An optical encoder needs a carrier on the motor's rear deck. Heights are above the deck; angles are about the shaft.

The deck has a ring groove, 35 outside, 2 wide and 1 deep, a 2.05 hole at radius 20 and 35 degrees, and M2 threads at radius 21 at 12, 140 and 252 degrees. The circuit board's underside belongs at 12.5. It has screw holes over those threads and 1.9 holes at radius 20, at 35 and 215 degrees. A glass disc, 30 across, spins from 9.4 to 10.4 on a hub 12 across. An LED, 4.7 across and 5.1 long with a 1 mm rim at its base, shines up through the disc at radius 12, 282 degrees; its two wires leave outward.

Keep dust off the disc. The cover leaves radius 24. 120,000 a year.

One moulding does four jobs: it sets the board's height, locates it, holds the LED and shuts out dust. PBT with 30% glass is chosen because it stays true to size.

A round wall, bore 32 and 1.6 thick, surrounds the disc with 1 mm to spare and meets the board on top. A floor at 4.2, with a 13 hole for the hub, closes it below. The floor meets the wall with R0.8.

On the floor stands a collar, 1.4 high, with a 4.8 hole. The LED goes in from below until its rim stops on the floor, so its lens ends at 8.3, 1.1 short of the glass. The hole is 0.1 wider than the LED and doesn't grip it, so glue keeps it from dropping back. A notch in the wall lets its wires out.

A pilot, 34.86 across, centres the piece in the deck's groove, and one peg below sets its angle. Two 1.8 pegs on top place the board. Three posts, 5.4 across, let one long screw each clamp board and holder together. They reach radius 23.7.

The part in CadQuery (millimetres):

```python
"""Encoder holder. A dust ring round the code disc, with the LED's retainer in its floor and three posts for the board. A pilot and a peg locate it on the deck, and two pegs locate the board."""

import math
import cadquery as cq

DRAFT = 1
BOARD_T = 1.2
REGISTER_D = 35
HOLDER_H, HOLDER_FLOOR_Z, HOLDER_WALL, HOLDER_BORE_R, HOLDER_HOLE = 12.5, 4.2, 1.6, 16, 13
HOLDER_ANGLES, HOLDER_SCREW_R, POST_D = (12, 140, 252), 21, 5.4
HOLDER_PILOT, HOLDER_PLAY = (1.2, 0.8), 0.14
HOLDER_ROOT_R, HOLDER_WEB_R = HOLDER_WALL / 2, 0.5  # where the floor and the posts' webs meet the wall
DOWEL_ANGLES = (35, 215)
DOWEL_R = 20
DOWEL_D = 1.8
DOWEL_BOSS = 3.2
TRACK_R = 12
LED_ANGLE = 282
LED_D = 4.7
LED_BOSS = (7.2, 3)
CLEARANCE = {2: 2.2, 2.5: 2.8, 3: 3.4}


def polar(r, angle):
    return r * math.cos(math.radians(angle)), r * math.sin(math.radians(angle))


def lean(height, angle):
    return height * math.tan(math.radians(angle))


HOLDER_SCREWS = [polar(HOLDER_SCREW_R, a) for a in HOLDER_ANGLES]
DOWELS = [polar(DOWEL_R, a) for a in DOWEL_ANGLES]


def peg():
    return cq.Workplane("XY").circle(DOWEL_D / 2).extrude(BOARD_T + 0.3).faces(">Z").edges().chamfer(0.3)


def holder_outline():
    ring_r = HOLDER_BORE_R + HOLDER_WALL
    outline = cq.Sketch().circle(ring_r)
    for angles, r, d in ((HOLDER_ANGLES, HOLDER_SCREW_R, POST_D), (DOWEL_ANGLES, DOWEL_R, DOWEL_BOSS)):
        turns = [cq.Location((0, 0, 0), (0, 0, 1), a) for a in angles]
        outline = outline.push([t * cq.Location((r, 0, 0)) for t in turns]).circle(d / 2).reset()
        webs = [t * cq.Location(((HOLDER_BORE_R + r) / 2, 0, 0)) for t in turns]
        outline = outline.push(webs).rect(r - HOLDER_BORE_R, 2).reset()
    # the web corners on the ring, without the ring's own seam on +x
    return (
        outline.clean()
        .reset()
        .vertices()
        .filter(lambda v: abs(math.hypot(v.X, v.Y) - ring_r) < 0.001 and abs(v.Y) > 0.001)
        .fillet(HOLDER_WEB_R)
        .reset()
    )


floor, top = HOLDER_FLOOR_Z, HOLDER_FLOOR_Z + HOLDER_WALL
pilot, (pilot_w, pilot_h) = (REGISTER_D - HOLDER_PLAY) / 2, HOLDER_PILOT

# the outside drafts both ways from the floor
outline = holder_outline()
upper = cq.Workplane("XY", origin=(0, 0, floor)).placeSketch(outline).extrude(HOLDER_H - floor, taper=DRAFT)
lower = (
    cq.Workplane("XY", origin=(0, 0, floor))
    .placeSketch(outline)
    .extrude(floor, taper=DRAFT)
    .mirror("XY", (0, 0, floor))
)
holder = upper.union(lower)

room = [(0, 0), (HOLDER_BORE_R + lean(floor, DRAFT), 0), (HOLDER_BORE_R, floor), (HOLDER_HOLE / 2, floor), (HOLDER_HOLE / 2, top), (HOLDER_BORE_R, top),
        (HOLDER_BORE_R + lean(HOLDER_H - top, DRAFT), HOLDER_H), (0, HOLDER_H)]
room_section = (
    cq.Sketch()
    .polygon(room + room[:1])
    .vertices()
    .filter(lambda v: abs(v.X - HOLDER_BORE_R) < 0.001)
    .fillet(HOLDER_ROOT_R)
    .reset()
)
holder = holder.cut(cq.Workplane("XZ").placeSketch(room_section).revolve(360, (0, 0, 0), (0, 1, 0)))

holder = holder.union(
    cq.Workplane("XZ")
    .polyline([(pilot - pilot_w, 0), (pilot - pilot_w, -pilot_h), (pilot - 0.3, -pilot_h), (pilot, 0.3 - pilot_h), (pilot, 0)])
    .close()
    .revolve(360, (0, 0, 0), (0, 1, 0))
)

for x, y in DOWELS:
    holder = holder.union(peg().translate((x, y, HOLDER_H)))
holder = holder.union(peg().rotate((0, 0, 0), (1, 0, 0), 180).translate((*DOWELS[0], 0)))

led_boss = (
    cq.Workplane("XY", origin=(TRACK_R, 0, floor))
    .circle(LED_BOSS[0] / 2)
    .extrude(LED_BOSS[1])
    .union(
        cq.Workplane("XY", origin=(TRACK_R, 0, floor))
        .box(HOLDER_BORE_R + 0.3 - TRACK_R, LED_BOSS[0] - 1, LED_BOSS[1], centered=(False, True, False))
    )
)
led_hole = cq.Workplane("XY", origin=(TRACK_R, 0, floor)).circle(LED_D / 2 + 0.05).extrude(LED_BOSS[1])
led_notch = cq.Workplane("XY", origin=(HOLDER_BORE_R + 1, 0, 0)).box(5, 5, 6)
holder = (
    holder.union(led_boss.rotate((0, 0, 0), (0, 0, 1), LED_ANGLE))
    .cut(led_hole.rotate((0, 0, 0), (0, 0, 1), LED_ANGLE))
    .cut(led_notch.rotate((0, 0, 0), (0, 0, 1), LED_ANGLE))
)

holder = holder.cut(cq.Workplane("XY").pushPoints(HOLDER_SCREWS).circle(CLEARANCE[2] / 2).extrude(HOLDER_H))

result = holder
```
